Inside a kit robot, a small plate hangs the battery carrier on the frame. Your part fixes one end of that plate to two level wooden rods, 4.76 mm in diameter, one 26 mm above the other. Take the point midway between the rod axes as datum. The plate's two tenons run parallel to the rods. Each is 4.5 mm high and 3 mm thick, centred 5 mm above or below the datum and 3.3 mm inboard of it. The plate's shoulder bears on one face of your part, and barbs on the tenons' edges nearest the datum, 0.4 mm proud, catch 9.6 mm beyond the shoulder. Your part must snap onto the rods from inboard. At one of its four places a fixed servo's flat side stands 3 mm outboard of the rod axes. Four of them share about 4 N of weight. Indoors; 400 a year.

A bar 38.6 mm long hooks over both rods with two jaws. It is 9.5 mm thick, so the tenons' barbs come out behind it with 0.1 mm to spare. The jaws are 4.46 mm across when empty and grip the rods; their 4.1 mm throats let it snap on from inboard. They reach 2.9 mm outboard of the rod axes, only 0.1 mm short of the servo; a light touch there does no harm, since neither part moves. Two slots, 3.2 mm wide, take the 3 mm tenons with 0.1 mm of play on each side; 3 mm slots would leave none, and a printed slot tends to come out tight. I run each slot on into the jaw beside it, so that the same cut frees the jaw's outer hook to spring on the back, and no separate slit is needed. Behind the slots 3.1 mm of back remains, which is plenty for 1 N per clip. The web between the slots gives the barbs their hold. It is 5.3 mm high, for 0.1 mm of play at each tenon in their 5.5 mm gap, and the 0.4 mm barbs still catch it by 0.3 mm. Printed flat in PETG, the hooks bend within the layers.

CAD program (FreeCAD, mm):

```python
"""Plate clip. The origin is midway between the rod axes, on one end face; X runs from rod to rod (upright in use), +Y inboard and Z along the rods."""

import FreeCAD as App
import Part
from FreeCAD import Vector

DOWEL_D = 4.76
LONG_DOWEL = 152.4  # 6 inch
PITCH = 26
HALF = PITCH / 2
JAW_SET = 0.3  # a jaw is a spring: it is drawn and printed so much narrower than the dowel that spreads it
THROAT = 4.1
LIP = 1.9  # from the dowel's axis to where the throat flares
LEAD_IN = 0.4
TRUSS_AT = 94  # from the middle of the robot to the middle of a frame side of four rods; the clip grips the inner two
CLIP_HALF = 19.3
CLIP_LIP = 2.9
PLATE_CLIP_T, PLATE_CLIP_BACK = 9.5, 8
TENON_W = 4.5
TENON_T = 3
TENON_AT = 5
TENON_PLAY = 0.1  # on each side of a tenon, and between it and the web
TEE_SLOT = TRUSS_AT - HALF - LONG_DOWEL / 2 - TENON_T
TWO_JAWS = [(-HALF, 0), (HALF, 0)]


def mirrored(side):
    """The corners of an outline that is symmetric about Y, from those of its right side."""
    return [*side, *[(-x, y) for x, y in reversed(side)]]


def prism(corners, length):
    """A solid on the XY plane with the given outline."""
    points = [Vector(x, y, 0) for x, y in corners]
    return Part.Face(Part.makePolygon(points + points[:1])).extrude(Vector(0, 0, length))


def jaw_void(length):
    """The room in one empty jaw: two arcs of the dowel's radius, each set in from the origin, and a throat that flares toward +Y."""
    right = Part.makeCylinder(DOWEL_D / 2, length, Vector(JAW_SET / 2, 0, 0))
    left = Part.makeCylinder(DOWEL_D / 2, length, Vector(-JAW_SET / 2, 0, 0))
    throat = prism(mirrored([(THROAT / 2, 0), (THROAT / 2, LIP), (THROAT / 2 + 1, LIP + 3)]), length)
    return right.common(left).fuse(throat).removeSplitter()


def jaw_mouths(length):
    """Lead-ins for both ends of a jaw."""
    r = DOWEL_D / 2 - JAW_SET / 4
    return [
        Part.makeCone(r + LEAD_IN, r - LEAD_IN, 2 * LEAD_IN),
        Part.makeCone(r - LEAD_IN, r + LEAD_IN, 2 * LEAD_IN, Vector(0, 0, length - 2 * LEAD_IN)),
    ]


def clip_bar(slot_at, back, slot_t, length):
    """A bar that hooks over two dowels, jaws toward -Y. Its two slots let the hooks spring, and take a plate's tenons."""
    bar = Part.makeBox(2 * CLIP_HALF, back + CLIP_LIP, length, Vector(-CLIP_HALF, -CLIP_LIP, 0))
    for y, radius in ((back, back), (-CLIP_LIP, 2)):
        corners = [e for e in bar.Edges if abs(e.CenterOfMass.y - y) < 0.01 and abs(e.CenterOfMass.z - length / 2) < 0.01]
        bar = bar.makeFillet(radius, corners)
    void = jaw_void(length).rotated(Vector(0, 0, 0), Vector(0, 0, 1), 180)
    for x, y in TWO_JAWS:
        bar = bar.cut(void.translated(Vector(x, y, 0)))
    root = TENON_AT - TENON_W / 2 - TENON_PLAY
    for i in (-1, 1):
        slot = [(root, slot_at), (HALF - 3.5, slot_at), (HALF - 1, 0), (HALF + 0.5, 1), (HALF - 2.5, slot_at + slot_t), (root, slot_at + slot_t)]
        bar = bar.cut(prism([(i * x, y) for x, y in slot[::i]], length))
    return bar.removeSplitter()


clip = clip_bar(TEE_SLOT - TENON_PLAY, PLATE_CLIP_BACK, TENON_T + 2 * TENON_PLAY, PLATE_CLIP_T)
for x, y in TWO_JAWS:
    for mouth in jaw_mouths(PLATE_CLIP_T):
        clip = clip.cut(mouth.translated(Vector(x, y, 0)))

result = clip.removeSplitter()
Part.show(result)
```
